The clear polycarbonate dirt bin of our robot has a hinged front door, and one catch on its left wall keeps that shut. A thumb should open it, about once a day.

Datum: the wall's front edge, on the catch's centre line; x rearward, y up, z outward from the wall. The wall is free back to x 40. It is flat from y -30 to 6.9, then rounds off to the bin's top at 10.9; below y -1 its front edge slopes back at 45 degrees. The shut door's edge is flush with the wall. From y -1 to 10.8 the door has a tab there, whose front face is at x -1.2. Ahead of the tab the door is cut back to z -1.2.

The robot's well leaves 3.4 mm outside the wall. At the height of the door's tab the well's front wall is at x -2.8, and the corner between the two is a round of 3.9 mm radius about x 1.1, z -0.4. Foam seals push the door open lightly, and a full bin carried door down adds some 2 N. It gets rinsed with water. 60,000 a year.

With 3.4 mm beside the wall, a flat leaf is the simplest spring. I mould it in the bin's own polycarbonate and bond it on; it has no pivot to collect dust.

The leaf is 1.5 mm thick and 21 mm wide. Only its rear 9 mm touch the wall, on a foot 0.2 mm high, so the rest is free to bend. At the front a narrow finger carries a barb 5 mm high that reaches 0.7 mm behind the wall's face and stands in front of the door's tab. Its nose slopes, so the door pushes it aside when it shuts.

To open, the barb must lift by 0.7 mm, about 29 mm ahead of the foot. The thumb's tip gets behind the leaf's upper edge from above, where the wall rounds off and leaves 0.2 + 4 - √(4² - 3.6²) = 2.5 mm. It lifts the leaf at about x 10, 18 mm from the foot, so the strain at the foot is 3 x 1.5 x 0.7 / (18 x (3 x 29 - 18)) = 0.25 %, little enough for daily use. Two shallow rings show the thumb its place; they give no hold for lifting.

The finger's outer front corner has a bevel of 0.8 mm. A square corner would touch the well: it would lie √(3.4² + 2.1²) = 4.0 mm from the centre of the well's round corner, which has a radius of 3.9 mm. The bevel comes no farther out than √(3.4² + 1.3²) = 3.6 mm, which leaves 0.3 mm.

The part in CadQuery (millimetres):

```python
"""Bin catch. About the front end of the bin's left wall: x runs rearward, y up and z outward. A thumb lifts its front end off the door."""

import cadquery as cq

catch = (
    cq.Workplane("XY", origin=(0, 0, 0.2))
    .moveTo(10, -10.5)
    .lineTo(37, -10.5)
    .lineTo(37, 10.5)
    .lineTo(10, 10.5)
    .threePointArc((-0.5, 0), (10, -10.5))
    .close()
    .extrude(1.5)
)
catch = catch.union(
    cq.Workplane("XY", origin=(28, 0, 0)).box(9, 21, 0.2, centered=(False, True, False))
)

# finger, bevelled to clear the well's round corner
finger = (
    cq.Workplane("XZ")
    .polyline([(-2.3, 0.2), (3, 0.2), (3, 1.7), (-1.5, 1.7), (-2.3, 0.9)])
    .close()
    .extrude(-5)
)
# barb
barb = (
    cq.Workplane("XZ")
    .polyline([(-1.2, 0.2), (-1.2, -0.7), (-1.6, -0.7), (-2.3, 0.2)])
    .close()
    .extrude(-5)
)
catch = catch.union(finger).union(barb)

# rings that show the thumb its place
for r in (3, 6):
    ring = (
        cq.Workplane("XZ", origin=(10, 0, 0))
        .polyline([(r - 0.5, 1.7), (r + 0.5, 1.7), (r + 0.3, 1.45), (r - 0.3, 1.45)])
        .close()
        .revolve(360, (0, 0, 0), (0, 1, 0))
    )
    catch = catch.cut(ring)

result = catch
```
